- Job: holds one flank of a truck's plastic hood to the chassis.
- Chassis: the front face of an upright 8 mm steel wall is the datum. Its side edge ends 3 mm inside the hood's inner face.
- Hood: flat 3 mm ABS flank that runs forward from the wall, 6° off square to it, and leans 3°. It has two Ø6.6 holes at one height, 25 and 75 mm from the wall.
- Nobody can reach behind the flank once the hood is on.
- Load: a person leaning on the hood, 200 N at the farther hole, square to the flank.
- Dry hall, 5 to 40 °C.
- 400 a year.

The hood needs a flat seat that reaches 75 mm out from the wall and takes screws from outside only. A plain strip does it: S235, laser-cut, 100 × 32 × 6 mm, welded to the wall by one end and coated with the chassis.

Two M6 threads sit 25 mm either side of its middle, so they fall 25 and 75 mm from the wall. Threads in the strip itself spare nuts that nobody could hold, and 6 mm gives one full diameter of thread.

The load bends the strip about its thin side: 200 N × 75 mm / 192 mm³ = 78 MPa, a third of yield. At 3 mm thick it would be 312 MPa and would bend.

The end is cut square. The 6° angle leaves a wedge of only 0.6 mm, which the weld fills. Half the thickness overhangs the wall's edge, so one seam runs along the inner face and one behind the overhang, and the outer face stays clean for the hood. So the strip has no hand and fits both flanks.

CAD program (build123d, mm):

```python
"""Hood tab, drawn about its middle: x runs along the strip, and the end at x = 50 or x = -50 meets the wall's front face."""

from build123d import *

def grid(w, h, about=(0, 0)):
    """The corners of a rectangle, or the ends of a line."""
    return [(about[0] + u, about[1] + v) for u in sorted({-w / 2, w / 2}) for v in sorted({-h / 2, h / 2})]


HOOD_TAB = (100, 32)
HOOD_TAB_PITCH = 50
UP = (Align.CENTER, Align.CENTER, Align.MIN)
CUT = Mode.SUBTRACT
FAR = 3000  # longer than any piece
MIDDLE = [(0, 0)]


def outline(*corners):
    """A sketch through corners (x, y), or (x, y, radius) where they are rounded."""
    with BuildSketch() as sketch:
        Polygon(*[c[:2] for c in corners], align=None)
        for x, y, r in [c for c in corners if len(c) > 2]:
            fillet(sketch.vertices().sort_by_distance((x, y, 0))[0], r)
    return sketch.sketch


def window(x0, x1, y0, y1, r=0):
    return outline(*[c + (r,) * bool(r) for c in ((x0, y0), (x1, y0), (x1, y1), (x0, y1))])


def rounds(d, z0, z1, spots=MIDDLE, on=Plane.XY, mode=Mode.ADD):
    with Locations(*[on.location * Pos(x, y, z0) for x, y in spots]):
        Cylinder(d / 2, z1 - z0, align=UP, mode=mode)


def block(w, h, z0, z1, r=0, spots=MIDDLE, on=Plane.XY, mode=Mode.ADD):
    for x, y in spots:
        extrude(on.offset(z0) * window(x - w / 2, x + w / 2, y - h / 2, y + h / 2, r), z1 - z0, mode=mode)


def holes(d, spots=MIDDLE, on=Plane.XY, depth=None):
    """Through holes, or holes of a depth below the plane."""
    rounds(d, -(depth or FAR), 0 if depth else FAR, spots, on, CUT)


with BuildPart() as tab:
    block(*HOOD_TAB, 0, 6)
    holes(6, grid(HOOD_TAB_PITCH, 0))

result = tab.part
```
